Could you draw the dark facing that goes round the display and keys of a servo drive? Customers see it first, so it must lie flush and hide the panel behind it.

Measure x from the panel's middle and z up from its lower edge. The panel is crowned across its width to a 226 mm radius and has a recess 49.3 × 40.8 mm, 0.5 mm deep, centred on x 0, z 174.25. A separate window, 38.8 × 12.8 mm, sits at x 0, z 182.5. Two lamps show through 2.2 mm holes in the panel at x ±17, z 160.5. Rubber keys 8 mm high move at z 168: a round-ended pair across x ±10, and one on each side from x 11.8, hollowed to match, out to 22.3. Indoor use, oily fingers, 12,000 a year.

The recess is 0.5 mm deep, and the film shares it with its adhesive: 0.375 mm polycarbonate on 0.13 mm of adhesive makes 0.505 mm, which ends flush. The model draws the two as one layer of 0.5 mm; polycarbonate of that full thickness would stand 0.13 mm proud. The film is cut flat and stuck down. Bending it to the 226 mm crown strains its surface by only 0.19 / 226 = 0.08%, so it needs no forming.

The film is 49 × 40.5 mm, which leaves 0.15 mm to the recess all round, with corners of 1.5 mm radius. The window's opening is 39 × 13 mm, 0.1 mm clear on each side.

The key openings stand 0.25 mm off the rubber, so the keys do not rub. This leaves the narrowest web, 1.3 mm, between the middle pair and each outer key. The lamps get plain 2.2 mm holes.

The model, in CadQuery:

```python
"""Overlay."""

import cadquery as cq

FRONT_H = 204
FRONT_D = 21
CROWN_R = 226
OVERLAY_W, OVERLAY_Z0, OVERLAY_Z1, FILM_T = 49, 154, 194.5, 0.5
WINDOW_W, WINDOW_H, WINDOW_Z = 39, 13, 182.5
KEYS_Z = 168
KEYS_H = 8
KEYS_INNER = 10
KEYS_OUTER = 22.3
KEYS_WEB = 1.8
LAMP_X, LAMP_Z, LAMP_D = 17, 160.5, 2.2


def front(y, z=0):
    """The plane at y, with x and z as its coordinates, centred at height z."""
    return cq.Workplane("XZ", origin=(0, y, z))


def panel(width, height, z, radius):
    """A block with rounded corners, from before the front towards the back."""
    return front(-2, z).rect(width, height).extrude(-FRONT_D).edges("|Y").fillet(radius)


def keys(grow=0.0):
    """Up and down in the middle; mode and enter beside them, hollowed to match."""
    hollow = (
        front(-2, KEYS_Z)
        .slot2D(2 * (KEYS_INNER + KEYS_WEB - grow), KEYS_H + 3 * KEYS_WEB)
        .extrude(-FRONT_D)
    )
    middle = (
        front(-2, KEYS_Z)
        .slot2D(2 * (KEYS_INNER + grow), KEYS_H + 2 * grow)
        .extrude(-FRONT_D)
    )
    return (
        front(-2, KEYS_Z)
        .slot2D(2 * (KEYS_OUTER + grow), KEYS_H + 2 * grow)
        .extrude(-FRONT_D)
        .cut(hollow)
        .edges("|Y")
        .filter(lambda e: abs(e.Center().x) < KEYS_INNER + KEYS_WEB)
        .fillet(0.4)
        .union(middle)
    )


window = panel(WINDOW_W, WINDOW_H, WINDOW_Z, 0.8)
lamps = (
    front(-2, LAMP_Z)
    .pushPoints([(-LAMP_X, 0), (LAMP_X, 0)])
    .circle(LAMP_D / 2)
    .extrude(-FRONT_D)
)

# The film follows the crowned face of the front
film = (
    cq.Workplane("XY", origin=(0, CROWN_R, -1))
    .circle(CROWN_R)
    .circle(CROWN_R - FILM_T)
    .extrude(FRONT_H + 2)
)

result = (
    panel(OVERLAY_W, OVERLAY_Z1 - OVERLAY_Z0, (OVERLAY_Z0 + OVERLAY_Z1) / 2, 1.5)
    .cut(window)
    .cut(keys(0.25))
    .cut(lamps)
    .intersect(film)
)
```
